This piece slows the drive that twists a toy robot's body: it must turn at half the speed of a nylon pinion and pass its torque to a knurled 3.0 mm steel shaft. The pinion has 16 teeth of module 0.5 with a profile shift of +0.3, 12 mm from the shaft's axis. Taking the inner face of the gearbox wall as zero, the pinion's teeth run from 0.2 to 4.6 mm, and another wheel turns beyond 5.7 mm. A screw boss limits the radius to 8.8 mm. If a child forces the body round, the shaft sees up to 108 mN m before a clutch slips; normal speed is 47 rpm, greased. The factory needs 200,000 each year.

Half speed from 16 teeth takes 32. A profile shift of −0.3 balances the pinion's and keeps the 12 mm centres; the tips then reach 8.35 mm, inside the boss.

At the 8 mm pitch radius, 108 mN m is 13.5 N. Over teeth 4.1 mm wide, with a form factor near 0.33, bending is about 20 MPa, which acetal carries. It also runs quietly on nylon.

The gear is injection moulded with all teeth in one half of the mould, so no parting line crosses them. A 1.5 mm web at one face joins the rim to a 5.6 mm hub and avoids a thick disc that would sink and run out of true.

The 2.92 mm bore presses on the knurl. The hub stands 0.3 mm proud, so that it, not the teeth, meets the wall.

CAD program (build123d, mm):

```python
"""Waist gear. z = 0 is the teeth's face toward the gearbox wall, 0.5 mm from the wall's inner face; z runs away from the wall."""

import math
from build123d import *

DRAFT = 0.8
MODULE, BACKLASH, SHIFT = 0.5, 0.08, 0.3
GEAR_TEETH = 32
GEAR_WEB = 1.5
BRANCH_FACE = 4.1
WAIST_BORE = 2.92
WAIST_HUB = 5.6
Z = Vector(0, 0, 1)


def sin(angle):
    return math.sin(math.radians(angle))


def cos(angle):
    return math.cos(math.radians(angle))


def polar(radius, angle):
    return radius * cos(angle), radius * sin(angle)


def peg(start, end, d, draft=DRAFT):
    """A round boss or core pin, d across at its start; it narrows toward its end, or widens if the draft is negative."""
    way = Vector(end) - Vector(start)
    plane = Plane(start, z_dir=way)
    if not draft:
        return Solid.make_cylinder(d / 2, way.length, plane)
    return Solid.make_cone(d / 2, d / 2 - way.length * math.tan(math.radians(draft)), way.length, plane)


def hole(start, end, d):
    return peg(start, end, d, 0)


def turned(plane, profile):
    """A solid of revolution about the plane's normal, from (radius, height) points; a list among them is a smooth curve."""
    with BuildPart() as body:
        with BuildSketch(Plane.XZ):
            with BuildLine():
                runs = [step if isinstance(step, list) else [step] for step in profile]
                for run, following in zip(runs, runs[1:] + runs[:1]):
                    if len(run) == 3:
                        ThreePointArc(*run)
                    elif len(run) > 3:
                        Spline(*run)
                    if run[-1] != following[0]:
                        Line(run[-1], following[0])
            make_face()
        revolve(axis=Axis.Z)
    return plane * body.part.solid()


def teeth(count, shift=0.0, relief=0.0):
    """An involute gear of 20 degrees, with a tooth on +x."""
    pitch = MODULE * count / 2
    base, tip, root = pitch * cos(20), pitch + MODULE * (1 + shift), pitch - MODULE * (1.25 - shift)
    involute = lambda r: math.tan(math.acos(min(base / r, 1))) - math.acos(min(base / r, 1))
    thickness = MODULE * (math.pi / 2 + 2 * shift * math.tan(math.radians(20))) - BACKLASH / 2 - relief
    half = lambda r: math.degrees(thickness / (2 * pitch) + involute(pitch) - involute(r))
    radii, edges = (root, (max(root, base) + tip) / 2, tip), []
    for k in range(count):
        middle = 360 * k / count
        rising, falling = [polar(r, middle - half(r)) for r in radii], [polar(r, middle + half(r)) for r in radii[::-1]]
        edges += [Edge.make_three_point_arc(*rising), Edge.make_line(rising[-1], falling[0]), Edge.make_three_point_arc(*falling),
                  Edge.make_line(falling[-1], polar(root, middle + 360 / count - half(root)))]
    return Face(Wire(edges))


def spur_gear(face, hub_d):
    """Teeth from z = 0 up, with a web at the top."""
    with BuildPart() as gear:
        extrude(teeth(GEAR_TEETH, -SHIFT), amount=face, dir=Z)
        add(turned(Plane.XY, [(hub_d / 2 + 0.2, face - GEAR_WEB), (hub_d / 2, 0), (hub_d / 2, -0.1), (6, -0.1), (5.8, face - GEAR_WEB)]), mode=Mode.SUBTRACT)
    return gear.part


with BuildPart() as gear:
    add(spur_gear(BRANCH_FACE, WAIST_HUB))
    add(hole((0, 0, -0.3), (0, 0, 0.1), WAIST_HUB))
    add(hole((0, 0, -0.3), (0, 0, BRANCH_FACE), WAIST_BORE), mode=Mode.SUBTRACT)

result = gear.part
```
